The deck sits on four standoffs above a quadcopter's circuit boards and carries the radios below and the housing above. All positions are in mm from its centre, x forward, y left.

- Standoffs: M3 threads at (±26, ±18), screwed from above.
- Video transmitter: hangs underneath on M2 threads at (±10, ±10), in bosses 1 high, and gives off 4 W, which must reach the standoffs. A thermal gap pad, 24 × 15, fills the gap between it and the deck.
- Housing: rests on the top face, which must be flat. Its M3 screws come down at (±11.5, ±18) and need threads here.
- Payload socket: M5 thread, passing through at (−20.5, −11.5).
- Two bosses of the housing, 8 across, hang at (±25, 0) to 1.5 below the deck's top.

The housing's inner walls are 23.7 to each side, and its front wall is 29.7 ahead within 5 of the centre line. The payload sits on the housing's roof and presses down with 14 N at full thrust, through the housing. Volume is 200 a year.

Heat and threads both point to metal. A 2.5 mm plate of 6061-T6 aluminium spreads the transmitter's 4 W to the standoffs and is soft enough for clinch nuts, which go into four 4.2 mm holes for the housing's screws.

The top must stay flat, so the M3 and M2 holes are countersunk. The M3 countersinks are 1.7 mm deep, which leaves 0.8 mm of straight hole.

The outline is 60 × 45.6 mm, with 0.9 mm to the housing at each side. A notch 9 mm wide in each end lets the housing's 8 mm bosses pass. Beside the notches the ends slope back to 27 mm from the centre, clear of the housing's front wall. The payload socket has a 5.2 mm hole. The plate is routed, with corners rounded to 2.5 mm, and anodised.

The model, in FreeCAD:

```python
"""Deck. Carries the radios, the payload's socket and the housing, and spreads the transmitter's heat. Its underside is at z = 0."""

import FreeCAD as App
import Part
from FreeCAD import Vector

PLATE_T = 2.5
POST_X = 26
POST_Y = 18
DECK_HALF_W, DECK_EAR, DECK_NOTCH = 22.8, 4, 4.5
KEY_CORNER = 2.5
M2_CLEAR = 2.4
PRESS_NUT_HOLE = 4.2
M3_SUNK, SUNK_HEAD = 3.4, {2: 4.48, 3: 6.72}  # hole under a countersink; heads to ISO 10642
CORNERS = [(1, 1), (1, -1), (-1, -1), (-1, 1)]  # front left, front right, rear right, rear left
POSTS = [(sx * POST_X, sy * POST_Y) for sx, sy in CORNERS]
HOUSING_SCREWS = [(sx * 11.5, sy * 18) for sx, sy in CORNERS]
CASE_SCREW_X = 25
OUTLET_AT = (-20.5, -11.5)
OUTLET_D = 5
VTX_PATTERN = 20
VTX_HOLES = [(sx * VTX_PATTERN / 2, sy * VTX_PATTERN / 2) for sx, sy in CORNERS]


def both_sides(half):
    """A closed outline from its left half, which runs from front to rear."""
    return half + [(x, -y) for x, y in reversed(half)]


def four_quarters(quarter):
    """A closed outline from its front left quarter, which runs from the front to the side."""
    return both_sides(quarter + [(-x, y) for x, y in reversed(quarter)])


end = POST_X + DECK_EAR
outline = [Vector(x, y, 0) for x, y in four_quarters([(CASE_SCREW_X - 5, DECK_NOTCH), (end - 3, DECK_NOTCH), (end, POST_Y - 3), (end, DECK_HALF_W - 2.5), (end - 2.5, DECK_HALF_W)])]
deck = Part.Face(Part.makePolygon(outline + outline[:1])).extrude(Vector(0, 0, PLATE_T))
deck = deck.makeFillet(KEY_CORNER, [e for e in deck.Edges if e.BoundBox.ZLength > PLATE_T / 2])

holes = []
for places, hole, d in ((POSTS, M3_SUNK, 3), (VTX_HOLES, M2_CLEAR, 2)):
    sink = (SUNK_HEAD[d] - hole) / 2  # depth of a 90 degree countersink
    for x, y in places:
        holes.append(Part.makeCylinder(hole / 2, PLATE_T + 2, Vector(x, y, -1)))
        holes.append(Part.makeCone(hole / 2, SUNK_HEAD[d] / 2, sink, Vector(x, y, PLATE_T - sink)))
for x, y in HOUSING_SCREWS:
    holes.append(Part.makeCylinder(PRESS_NUT_HOLE / 2, PLATE_T + 2, Vector(x, y, -1)))
holes.append(Part.makeCylinder(OUTLET_D / 2 + 0.1, PLATE_T + 2, Vector(*OUTLET_AT, -1)))
for tool in holes:
    deck = deck.cut(tool)

result = deck
Part.show(result)
```
